- Covers one triangular bay of a toy frame. The frame should stay visible through it.
- Datum: the plane of three rod axes, which form an equilateral triangle of 104 mm sides.
- Rods: 9.5 mm diameter. Each has 14 mm collars at its middle and 14.4 mm to either side, with 12.8 mm free between them at the rod's surface.
- Corners: balls of 20 mm radius, with finger pads reaching 25.2 mm from the ball's centre.
- A second cover may sit on the other side of any rod, so each may use only one of its two free lengths.
- A child puts it on and takes it off by hand. The 400 g toy may be picked up by it: 4 N.
- 90,000 a year.

A see-through cover that snaps on and off many times calls for polycarbonate, moulded in a polished two-part mould.

The plate is 1.6 mm thick and lies on top of the rods. Its edge is 7 mm inside their axes; at that height the collars reach only 5.1 mm. Corner radii of 14 mm keep it 28 mm from the balls' centres, clear of the pads.

Each side has one C-clip, 11.8 mm wide, which sits between two collars with 0.5 mm to spare at each end. All three clips are shifted 7.2 mm from the middle, the same way round. A neighbouring cover on the same face of the frame therefore lands in the other free length.

The clip's bore is 9.3 mm, so both jaws grip lightly. Only the outer jaw has a barb, 0.35 mm deep, so that it can spring off the core. I expect a clip to hold about 10 N, to be tested. The plate's middle is recessed by 0.3 mm.

The part in build123d (millimetres):

```python
"""Small panel. The rods' axes lie in z = 0."""

import math
from build123d import *

DRAFT = 1
SHORT = 104  # between ball centres
LONG = SHORT * math.sqrt(2)
BAY = (LONG - SHORT) / 3  # a long rod has three bays more than a short one
ROD_D = 9.5
PANEL_T, CLIP_W, CLIP_LEAD, CLIP_FLARE = 1.6, 11.8, 2, 15
CLIP_PINCH, CLIP_BARB = 0.1, 0.35  # both jaws grip the rod; the outer one hooks under it, and springs off the mould's core
CLIP_LIP = math.sqrt((ROD_D / 2 - CLIP_PINCH) ** 2 - (ROD_D / 2 - CLIP_BARB) ** 2)  # below the rod's axis
CLIP_DEPTH = CLIP_LIP + CLIP_LEAD
CLIP_RIB_W, CLIP_RIB_L, CLIP_RIB_H = 1, 5, 0.6
SMALL_INSET, SMALL_R, SMALL_BORDER, FIELD_DEPTH, PIP_D = 7, 14, 5, 0.3, 10


def clip(inset):
    """A C-clip round the X axis, open toward -z, with the strap that joins it to a plate at +y.
    The inner jaw is straight. The outer one has the barb, and widens toward its tip, so that the mould's cavity frees it first."""
    inner, outer = ROD_D / 2, ROD_D / 2 + PANEL_T
    bore, mouth = inner - CLIP_PINCH, inner - CLIP_BARB
    flare, lean = CLIP_LEAD * math.tan(math.radians(CLIP_FLARE)), CLIP_DEPTH * math.tan(math.radians(2 * DRAFT))
    with BuildPart() as hook:
        with BuildSketch(Plane.YZ):
            Circle(outer)
            Polygon((0, 0), (outer, 0), (outer + 0.1, inner), (inset + 1, inner), (inset + 1, outer), (0, outer), align=None)
            Polygon((-outer, 0), (-outer - lean, -CLIP_DEPTH), (outer - lean, -CLIP_DEPTH), (outer, 0), align=None)
            Circle(bore, mode=Mode.SUBTRACT)
            Polygon((-mouth, -CLIP_LIP), (-mouth - flare, -CLIP_DEPTH), (bore + flare, -CLIP_DEPTH), (bore + lean / 2, -CLIP_LIP), (bore, 0), (0, 0), align=None, mode=Mode.SUBTRACT)
            with Locations((0, -CLIP_DEPTH)):
                Rectangle(4 * outer, outer, align=(Align.CENTER, Align.MAX), mode=Mode.SUBTRACT)
        extrude(amount=CLIP_W / 2, both=True)
        with BuildSketch(Plane.XY):  # the ends lean in from the rod's axis, for draft
            Rectangle(CLIP_W, 4 * inset)
        extrude(amount=outer + 1, both=True, taper=DRAFT, mode=Mode.INTERSECT)
        with BuildSketch(Plane.XY.offset(outer)):
            with Locations((0, inset)):
                with GridLocations(CLIP_W - CLIP_RIB_W - 0.6, 0, 2, 1):
                    SlotOverall(2 * CLIP_RIB_L, CLIP_RIB_W, rotation=90)
        extrude(amount=CLIP_RIB_H)
    return hook.part


def clip_places(corners, shifts):
    """One clip on each side of a triangle of ball centres, shifted from the side's middle."""
    sides = zip(corners, corners[1:] + corners[:1])
    return [Location(Plane((Vector(a) + Vector(b)) / 2, x_dir=Vector(b) - Vector(a), z_dir=(0, 0, 1))) * Pos(shift, 0, 0) for (a, b), shift in zip(sides, shifts)]


SMALL_CORNERS = [(0, 0), (SHORT, 0), (SHORT / 2, SHORT * math.sqrt(3) / 2)]
SMALL_CLIPS = clip_places(SMALL_CORNERS, [BAY / 2] * 3)


def inset_triangle(corners, inset, radius):
    with BuildSketch() as outline:
        Polygon(*corners, align=None)
        offset(amount=-inset, kind=Kind.INTERSECTION)
        fillet(outline.vertices(), radius)
    return outline.sketch


top, hook = ROD_D / 2 + PANEL_T, clip(SMALL_INSET)
plate, field = inset_triangle(SMALL_CORNERS, SMALL_INSET, SMALL_R), inset_triangle(SMALL_CORNERS, SMALL_INSET + SMALL_BORDER, SMALL_R - SMALL_BORDER)
with BuildPart() as panel:
    extrude(Pos(0, 0, ROD_D / 2) * plate, PANEL_T)
    with Locations(*SMALL_CLIPS):
        add(hook)
    with BuildSketch(Plane.XY.offset(top)):
        add(field)
        with Locations(field.center()):
            Circle(PIP_D / 2, mode=Mode.SUBTRACT)
    extrude(amount=-FIELD_DEPTH, mode=Mode.SUBTRACT)

result = panel.part
```
